- Top plate of a mobile robot, round two lids and under two payload rails.
- Datum: the robot's centre; x to the rear, y to the right.
- Rests on the shell's top, 912 × 558 mm with 49 mm corner radii before its edge is rounded by 6 mm, open over 850 × 500 mm.
- Recesses cut 8 mm into that top's edge: 483 mm long at the edge and 469 at the bottom on both sides, 411 and 397 at the front.
- Rails along y = ±143, 30 mm wide. Their M5 screws pass at x = ±53, ±159 and ±371 into a welded frame; allow 0.5 mm of error.
- Lids, both 248 mm wide: one 431 mm long about x = -31.5, one 89 mm long about x = 262.5. A ledge of 3 mm 5052 aluminium carries them; it is spot-welded under this plate and lies between it and the frame.
- A cable grommet for a 20 mm hole in 3 mm sheet, at (-336, 100).
- Two mats of closed-cell foam, 824 × 64 × 5 mm, glued underneath about y = ±207, close the slots there.
- Payload: 392 N on each rail, straight through into the frame.
- At most 4 kg. 150 a year.

The payload only squeezes this plate between rail and frame, so weight decides the material. At 3 mm, which the grommet asks for, it weighs about 2.7 kg in 5052 aluminium. Steel would be about 8 kg, twice the limit. It is laser-cut flat, with no bends.

The outline is 910 × 556 mm with 48 mm corners, 1 mm inside the sharp edge that the shell's top would have without its rounding. Three shallow notches follow the recesses at the sides and front.

Two openings, 433 × 250 and 91 × 250 mm, leave a 1 mm gap round each lid. The 32 mm bridge between them ties the two sides together.

The twelve rail holes are 6.5 mm, so M5 screws still find the frame's threads when the welding has moved them. A pattern of 10 mm slots, widening to 23 mm toward the front and rear, runs outside each rail, between 185 and 229 mm from the centreline.

The part in CadQuery (millimetres):

```python
"""Deck."""

import math
import cadquery as cq

SHELL_L = 1018
SHELL_W = 664
SHELL_R = 102
SHELL_Z, CREASE_Z, SHELL_TOP = 275, 355, 432
SHOULDER_IN = 53
BAND_DRAFT = 3  # degrees: the shell's lower wall, up to CREASE_Z, leans in to leave its mould
RECESS_Z = 341
RECESS_SPREAD = 41
SIDE_RECESS, FRONT_RECESS = 282, 210  # widths of the shell's recesses at height RECESS_Z; they spread toward the top
DECK_T, DECK_IN = 3, 1
RAIL_Y = 143
RAIL_PITCH = 106
RAIL_SCREWS = [k * RAIL_PITCH for k in (-3.5, -1.5, -0.5, 0.5, 1.5, 3.5)]
VENT_Y, VENT_OUT, VENT_W, VENT_LEAN = 185, 229, 10, 15
VENT_FIRST, VENT_PITCH, VENT_MIDDLE, VENT_WIDE, VENT_END = 203, 25, 109, (340, 208), 402
HATCH_X = (-248, 185)
PORT_X = (217, 308)
HATCH_W = 250
MAST_X = -336
MAST_LEAD = (0, 100)
FRAME_CLEAR = 6.5  # for M5, in what is screwed to the welded frame
GROMMET_HOLE = 20
BOTH = (-1, 1)


def tan(degrees):
    return math.tan(math.radians(degrees))


BAND_IN = (CREASE_Z - SHELL_Z) * tan(BAND_DRAFT)
SHOULDER_LEAN = math.degrees(math.atan2(SHOULDER_IN - BAND_IN, SHELL_TOP - CREASE_Z))
RECESSES = [(0, SIDE_RECESS), (180, SIDE_RECESS), (270, FRONT_RECESS)]


def deck_vents():
    """The slots outside the right rail."""
    half, inner = VENT_W / 2, VENT_Y + VENT_W

    def slanted(x, lean):
        return [(x - half, VENT_Y), (x + half, VENT_Y), (x + half + lean, VENT_OUT), (x - half + lean, VENT_OUT)]

    last, (wide_x, wide_y) = VENT_FIRST + 3 * VENT_PITCH, VENT_WIDE
    slots = [slanted(VENT_FIRST + k * VENT_PITCH, -VENT_LEAN) for k in range(4)]
    slots += [
        [(last, VENT_Y), (VENT_END, VENT_Y), (VENT_END, wide_y), (wide_x, wide_y), (wide_x - VENT_W, inner), (last - half, inner)],
        [(0, VENT_Y), (VENT_MIDDLE, VENT_Y), (VENT_MIDDLE, inner), (half, inner), (half, VENT_OUT), (0, VENT_OUT)],
        slanted(VENT_MIDDLE, VENT_LEAN),
    ]
    vents = cq.Workplane("XY")
    for points in slots:
        vents = vents.polyline(points).close().extrude(DECK_T)
    return vents.mirror("YZ", union=True)


inset, notch = SHOULDER_IN + DECK_IN, (CREASE_Z - RECESS_Z) * (tan(SHOULDER_LEAN) - tan(BAND_DRAFT))
spread = (SHELL_TOP - RECESS_Z) / math.cos(math.radians(SHOULDER_LEAN)) * tan(RECESS_SPREAD)

deck = (
    cq.Workplane("XY")
    .rect(SHELL_L - 2 * inset, SHELL_W - 2 * inset)
    .extrude(DECK_T)
    .edges("|Z")
    .fillet(SHELL_R - inset)
)

for turn, foot in RECESSES:  # its edge follows the shell's recesses
    u, v = foot / 2 + spread, inset - (SHELL_L if turn % 180 else SHELL_W) / 2
    recess = (
        cq.Workplane("XY")
        .polyline([(u + 12, v), (u, v + notch), (-u, v + notch), (-u - 12, v)])
        .close()
        .extrude(DECK_T)
    )
    deck = deck.cut(recess.rotate((0, 0, 0), (0, 0, 1), turn))

vents = deck_vents()
for turn in (0, 180):
    deck = deck.cut(vents.rotate((0, 0, 0), (0, 0, 1), turn))

for x0, x1 in (HATCH_X, PORT_X):
    opening = (
        cq.Workplane("XY")
        .center((x0 + x1) / 2, 0)
        .rect(x1 - x0, HATCH_W)
        .extrude(DECK_T)
        .edges("|Z")
        .fillet(4)
    )
    deck = deck.cut(opening)

deck = (
    deck.pushPoints([(x, side * RAIL_Y) for x in RAIL_SCREWS for side in BOTH])
    .circle(FRAME_CLEAR / 2)
    .extrude(DECK_T, combine="cut")
    .pushPoints([(MAST_X + MAST_LEAD[0], MAST_LEAD[1])])
    .circle(GROMMET_HOLE / 2)  # for the cable grommet
    .extrude(DECK_T, combine="cut")
)

result = deck
```
